Under a ceramic basin top, a steel clamp plate pulls the tap down onto the deck. Steel on fired clay would crack it or slip, so something must lie between them. That is this part, 5,000 a year.

Datum: the tap hole's axis, front toward the user. The hole is 35 mm. Through it come an M8 stud, 8.5 mm behind the axis, and two hoses, 11 mm across, 4 mm in front and 7.25 mm to each side. By the time the pad goes in, stud and hoses are already hanging there; only the stud's lower end is free. The plate has the same 46 mm outline and pushes upward.

The basin's overflow duct is 26.8 mm in front of the axis; behind there is 50 mm.

A push on the tap's lever adds up to 2,000 N to the clamp. The clay's underside is rough and may get wet.

The hoses can't be threaded through a closed ring once they hang from the tap, so the pad is a horseshoe, open to the front. The opening is 25.5 mm wide, exactly across both hoses, and ends in two 5.5 mm radii that hug them and keep the pad from turning.

I use 2 mm EPDM sheet. It stands water, and it gives enough to follow rough clay. With the 46 mm outline it laps the hole's rim by 5.5 mm. Its rounded tips reach 17.6 mm forward and stay 9.2 mm clear of the overflow duct. About 550 mm² bears, so 2,000 N adds 3.6 MPa on average, which needs a test.

The stud's hole is 8.5 mm. Between it and the opening 4.25 mm of rubber remains at the middle, which keeps the pad in one piece while it is slid past the hoses. The horseshoe's tips are rounded by 1.5 mm. The shape is flat throughout, so one stroke of a blanking die cuts it.

CAD program (CadQuery, mm):

```python
"""Clamp pad. The rubber horseshoe between the steel clamp plate and the clay, which hugs the hoses.
The origin is on the tap hole's axis, at the pad's underside; x runs to the back, away from the user."""

import math

import cadquery as cq

HOSES = [(-4, y) for y in (-7.25, 7.25)]
HOSE_D = 11
STUD_X = 8.5
CLAMP_D = 46
CLAMP_HOLE = 8.5
CLAMP_TIP_R = 1.5
CLAMP_TONGUE = 0
PAD_T = 2


def clamp_outline(gap):
    x, y = HOSES[1]
    tip_x = -math.sqrt((CLAMP_D / 2) ** 2 - (y + gap) ** 2)
    tongue_y = y - math.sqrt(gap**2 - (CLAMP_TONGUE - x) ** 2)
    return (
        cq.Workplane("XY")
        .moveTo(tip_x, y + gap)
        .lineTo(x, y + gap)
        .threePointArc((x + gap, y), (CLAMP_TONGUE, tongue_y))
        .lineTo(CLAMP_TONGUE, -tongue_y)  # a tongue between the hoses strengthens the stud's eye
        .threePointArc((x + gap, -y), (x, -y - gap))
        .lineTo(tip_x, -y - gap)
        .threePointArc((CLAMP_D / 2, 0), (tip_x, y + gap))
        .close()
    )


thickness = PAD_T
gap = HOSE_D / 2

# round the tips and the tongue, but not where the straight sides run into the hose arcs
clamp = (
    clamp_outline(gap)
    .extrude(thickness)
    .edges("|Z")
    .filter(lambda e: abs(e.Center().x - HOSES[1][0]) > 0.01)
    .fillet(CLAMP_TIP_R)
)

result = clamp.faces(">Z").workplane(origin=(STUD_X, 0, 0)).hole(CLAMP_HOLE)
```
